Compound gear for the fast end of a servo's train, turning at 2,400 rpm on a fixed, greased 1.5 mm steel pin. Heights are from its underside.

- Driven by a brass pinion: 8 teeth, module 0.2, shifted +0.75, 2.19 mm over tips, centres 6.8 mm, reduction 7.5:1, in reach from −0.2 to 1.1 mm.
- Drives a glass-filled nylon wheel: 33 teeth, module 0.35, 11.8 mm over tips, centres 7.3 mm, reduction 33:9, lying from 1.5 to 2.7 mm.
- Rests on a thrust pad of 1.8 mm radius.
- Another gear's collar, 1.2 mm in radius, stands on its top at 2.9 mm.
- Torque at stall 0.021 N·m.
- 50,000 a year, all teeth at 20°.

Running fast between brass and nylon, this gear is moulded in unfilled acetal, with no glass to abrade its partners.

The wheel has 60 teeth and is 1.0 mm thick, which leaves 0.5 mm under the nylon wheel that overlaps it. The 9-tooth pinion above is 1.9 mm tall, so its top meets the collar at 2.9 mm and it spans the nylon wheel's full width. Its teeth are shifted outward by half a module against undercut, and their roots are full rounds.

The bore is 1.54 mm, 0.04 mm free on the pin. That leaves a rim of 0.54 mm between bore and tooth roots.

Both rows of teeth and the bore are formed in the same mould half, so they run true. Three gates lie in wells 0.3 mm deep on a 2.7 mm radius, outside the thrust pad, where their stubs can't rub.

The part in build123d (millimetres):

```python
"""First gear, drawn at its height in the servo: its underside lies at z = 14.5."""

from math import acos, cos, degrees, hypot, pi, radians, sin, sqrt, tan
from build123d import *

MESH_2 = (0.35, 9, 33, 7.3, 0.5, 4.12, 11.8)  # first gear to second
MESH_1 = (0.2, 8, 60, 6.8, 0.75, 2.19, 12.18)  # motor to first gear
PRESSURE_ANGLE, ROOT_CLEAR = 20, 0.25  # degrees, modules
BACKLASH = 0.025
BORE_PLAY = 0.04
MIDDLE_PIN_D = 1.5
END_FLOAT = 0.2  # how far the nylon wheel can rise; the pinion reaches that much above it
WHEEL_GAP = 0.5
GATE_WELL_D, GATE_WELL_H, GATE_ANGLES = 1.2, 0.3, (0, 120, 240)  # wells that sink the stubs of the pin gates
FIRST_GATE_R = 2.7
DECK_Z, DECK_T, THRUST_H = 13.1, 1.2, 0.2
DECK_TOP = DECK_Z + DECK_T
FIRST_Z, FIRST_FACE = DECK_TOP + THRUST_H, 1
SECOND_Z, SECOND_FACE = FIRST_Z + FIRST_FACE + WHEEL_GAP, 1.2
FIRST_TOP = SECOND_Z + SECOND_FACE + END_FLOAT


def level(z):
    return Plane.XY.offset(z)


def polar(r, angle):
    return r * cos(radians(angle)), r * sin(radians(angle))


def turned(points, x=0.0, y=0.0):
    """The solid of a half section of (radius, z) points, about the upright through x, y."""
    with BuildPart(mode=Mode.PRIVATE) as body:
        with BuildSketch(Plane.XZ):
            Polygon(*points, align=None)
        revolve(axis=Axis.Z)
    return body.part.moved(Location((x, y)))


def involute(angle):
    return tan(angle) - angle


def root_round(base_r, root_r, gap):
    """The radius at which a full round on the root circle meets the flanks. gap: half the space's angle at the base circle."""
    centre_r = root_r / (1 - sin(gap))
    if gap > 0 and centre_r * cos(gap) < base_r:  # inside the base circle the flanks are radial
        return centre_r * cos(gap)
    for _ in range(20):
        centre_r = root_r + base_r * (gap + involute(acos(base_r / centre_r)))
    return hypot(base_r, sqrt(centre_r**2 - base_r**2) - (centre_r - root_r))


def teeth(z, module, count, shift, tip_r, root_r):
    """Involute teeth, one of them on +x, each thinned by half the backlash; the roots are full rounds, tangent to the flanks."""
    alpha = radians(PRESSURE_ANGLE)
    base_r = module * count / 2 * cos(alpha)
    at_base = (pi / 2 + 2 * shift * tan(alpha) - BACKLASH / 2 / module) / count + involute(alpha)
    foot_r = root_round(base_r, root_r, pi / count - at_base)
    radii = [foot_r + (tip_r - foot_r) * (k / 7) ** 1.5 for k in range(8)]
    flank = [(r, degrees(at_base - involute(acos(min(base_r / r, 1))))) for r in radii]
    step = 360 / count
    rising, falling = [polar(r, -half) for r, half in flank], [polar(r, half) for r, half in reversed(flank)]
    with BuildLine(mode=Mode.PRIVATE) as tooth:
        Spline(*rising)
        ThreePointArc(rising[-1], (tip_r, 0), falling[0])
        Spline(*falling)
        ThreePointArc(falling[-1], polar(root_r, step / 2), polar(foot_r, step - flank[0][1]))
    with BuildSketch(level(z)) as outline:
        add(Face(Wire([edge.rotate(Axis.Z, k * step) for k in range(count) for edge in tooth.edges()])))
    return outline.sketch


def wheel_shift(mesh):
    """The wheel's profile shift that fills the mesh's centre distance."""
    module, pinion, wheel, centres, pinion_shift = mesh[:5]
    alpha = radians(PRESSURE_ANGLE)
    working = acos(module * (pinion + wheel) / 2 * cos(alpha) / centres)
    return (involute(working) - involute(alpha)) * (pinion + wheel) / (2 * tan(alpha)) - pinion_shift


def wheel_teeth(z, mesh):
    module, _, count, centres, _, pinion_d, wheel_d = mesh
    return teeth(z, module, count, wheel_shift(mesh), wheel_d / 2, centres - pinion_d / 2 - ROOT_CLEAR * module)


def pinion_teeth(z, mesh):
    module, count, _, centres, shift, pinion_d, wheel_d = mesh
    return teeth(z, module, count, shift, pinion_d / 2, centres - wheel_d / 2 - ROOT_CLEAR * module)


def gear_bore(pin_d, bottom, top):
    r = (pin_d + BORE_PLAY) / 2
    return turned([(0, bottom), (r + 0.1, bottom), (r, bottom + 0.1), (r, top), (0, top)])


def gate_wells(r, face, way):
    """Three wells on a circle, sunk into the face at that height; way is 1 into an underside, -1 into a top."""
    floor = face + way * GATE_WELL_H
    return [turned([(0, face), (GATE_WELL_D / 2, face), (GATE_WELL_D / 2 - 0.05, floor), (0, floor)], *polar(r, angle)) for angle in GATE_ANGLES]


wheel_top = FIRST_Z + FIRST_FACE
with BuildPart() as gear:
    extrude(wheel_teeth(FIRST_Z, MESH_1), amount=FIRST_FACE)
    extrude(pinion_teeth(wheel_top, MESH_2), amount=FIRST_TOP - wheel_top)
    add(gear_bore(MIDDLE_PIN_D, FIRST_Z, FIRST_TOP), mode=Mode.SUBTRACT)
    add(gate_wells(FIRST_GATE_R, FIRST_Z, 1), mode=Mode.SUBTRACT)

result = gear.part
```
